A park cart's welded frame has a main rail on each side of its middle and a lower rail along the outer edge of the footboard. This piece carries the footboard between them.
- Datum: the main rail's outer face, and the underside of the floor pan, which rests on the piece.
- The outer rail's inner face is 166 mm away. A 2 mm plate lies between the piece's end and that rail, welded to both.
- Footboard rails, 20 wide and 40 high, butt against its front 72 mm out and against its back 154 mm out, level with the main rail.
- Main rail: 40 mm high, its top touching the pan.
- Worst load: both riders board on one side, 1,800 N down at the outer rail's middle, 176 mm out.
- Outdoors, washed often; both ends are welded all round.
- 800 a year.

The piece is a short cantilever that must lie flush with the main rail and offer flat sides to the footboard rails. Box tube 30 wide and 40 high does both, and it needs only a saw cut at each end and one drilled hole.

The length is 166 less the 2 mm closing plate: 164 mm. At the root the load gives 1,800 N × 176 mm = 317 N m. With a 2 mm wall and rounded corners the section modulus is about 2,815 mm³, so the stress is 113 MPa, even if the outer rail helps with nothing. S355 leaves a factor of three for careless boarding.

Water that finds its way into a shut tube would rust it from inside. A 6 mm hole is therefore drilled straight through top and bottom, 24 mm from the outer end. The floor pan covers the upper opening, and the lower one drains. The hole sits far from the root, where bending is small.

The part in CadQuery (millimetres):

```python
"""Outrigger, the left one, in its place on the cart: x runs outward from the cart's middle, y rearward from the front axle, z up from the ground.
The main rail's outer face is at x = 120, the floor pan's underside at z = 170."""

import cadquery as cq

RAIL = (30, 40)
TUBE_WALL = 2
TUBE_R = 3
FRAME_TOP = 170
RAIL_X, RAIL_Z = 105, FRAME_TOP - 20
CROSS_Y, BEAM_X = (-130, 300, 640), 286
END_CAP, WEEP_D, WEEP_AT = 2, 6, 24  # the cross members' ends are capped, and drilled to drain
OUTRIGGER = BEAM_X - END_CAP - RAIL_X - 15

wide, high = RAIL
foot = cq.Workplane("YZ", origin=(RAIL_X + 15, CROSS_Y[2], RAIL_Z))

bore = (
    foot.rect(wide - 2 * TUBE_WALL, high - 2 * TUBE_WALL)
    .extrude(OUTRIGGER)
    .edges("|X")
    .fillet(TUBE_R - TUBE_WALL)
)
weep = (
    cq.Workplane("XY", origin=(RAIL_X + 15 + OUTRIGGER - WEEP_AT, CROSS_Y[2], RAIL_Z))
    .circle(WEEP_D / 2)
    .extrude(high, both=True)
)

result = (
    foot.rect(wide, high)
    .extrude(OUTRIGGER)
    .edges("|X")
    .fillet(TUBE_R)
    .cut(bore)
    .cut(weep)
)
```
